A gripper arm on a robot carries a second plate that runs parallel to it and steadies a sheet-metal wall from the inside. Design the link between the two.

- The facing surfaces of arm and plate are 100 mm apart. Both are 20 mm thick.
- Each has four clearance holes for M8 screws, in a rectangle 22 mm long from rear to front and 38 mm high, opposite each other. The rectangle's centre is the datum.
- The slide that moves the arm ends 25 mm behind the datum. The arm is 72 mm high there.
- The slide can push with 630 N. The wall may take this at a point on the plate 118 mm ahead of and 62 mm below the datum.
- Arm and plate must stay square to each other without adjustment.
- Indoor use, dry. Need: 3,000 a year.

Squareness comes from two broad, parallel end faces, so the link is a solid block: aluminium flat bar of 60 × 40 mm, sawn with an allowance, milled on both ends to 100 mm and tapped in a jig. Sawn ends alone won't do: 0.2 mm out of square across the 40 mm side puts the plate 0.6 mm out at 118 mm ahead of the datum.

The 40 mm side points forward and ends 20 mm behind the datum, which leaves 5 mm to the slide. The 60 mm height stays within the arm's 72.

The push bends the block with 630 N × 118 mm = 74 N·m about its weaker axis and 39 N·m about the other: 4.6 + 1.6, about 6 MPa. The screws decide more than the block. The worst one carries 74 / 0.022 / 2 + 39 / 0.038 / 2 + 630 / 4, about 2.4 kN. An M8 takes that easily, but its thread in aluminium must be deep, so each end has four threads of 17.5 mm. A tube would save weight, but it has no metal where these threads must go.

The model, in FreeCAD:

```python
"""Short bridge.

x points forward and z up. The brief's datum is at x = 172, z = 0; the arm's face is at y = -205 and the plate's at y = -105.
"""

import FreeCAD as App
import Part
from FreeCAD import Vector

Y = Vector(0, 1, 0)
PITCH = {3: 0.5, 4: 0.7, 5: 0.8, 6: 1, 8: 1.25, 10: 1.5, 12: 1.75, 16: 2, 20: 2.5}
TAP_DRILL = {3: 2.5, 4: 3.3, 5: 4.2, 6: 5, 8: 6.8, 10: 8.5, 12: 10.2, 16: 14, 20: 17.5}


def rod(d, start, end):
    return Part.makeCylinder(d / 2, (end - start).Length, start, end - start)


def tapped(p, way, size, length, grip):
    """A blind tapped hole that enters at p, against "way", for a screw that clamps the grip. It is drilled 3 pitches past its thread."""
    depth = length - grip + 2 * PITCH[size]
    drilled = depth + 3 * PITCH[size]
    return [
        rod(size, p, p - way * depth),
        rod(TAP_DRILL[size], p - way * depth, p - way * drilled),
    ]


SLIDE_SPAN = 370
SLIDE_PLATE = 20
FINGER_T = 20
FINGER_BACK = -SLIDE_SPAN / 2 - SLIDE_PLATE
BRIDGE_X, BRIDGE_H, BRIDGE_L = (152, 192), 60, 100
SCREW_SIZE, SCREW_LENGTH = 8, 35
BRIDGE_ENDS = [(FINGER_BACK, Y * -1), (FINGER_BACK + BRIDGE_L, Y)]

BRIDGE_HOLES = []
for y, way in BRIDGE_ENDS:
    for x in (-11, 11):
        for z in (-19, 19):
            p = Vector(sum(BRIDGE_X) / 2 + x, y, z)
            BRIDGE_HOLES += tapped(p, way, SCREW_SIZE, SCREW_LENGTH, FINGER_T)

blank = Part.makeBox(
    BRIDGE_X[1] - BRIDGE_X[0], BRIDGE_L, BRIDGE_H,
    Vector(BRIDGE_X[0], FINGER_BACK, -BRIDGE_H / 2),
)

result = blank.cut(BRIDGE_HOLES)
Part.show(result)
```
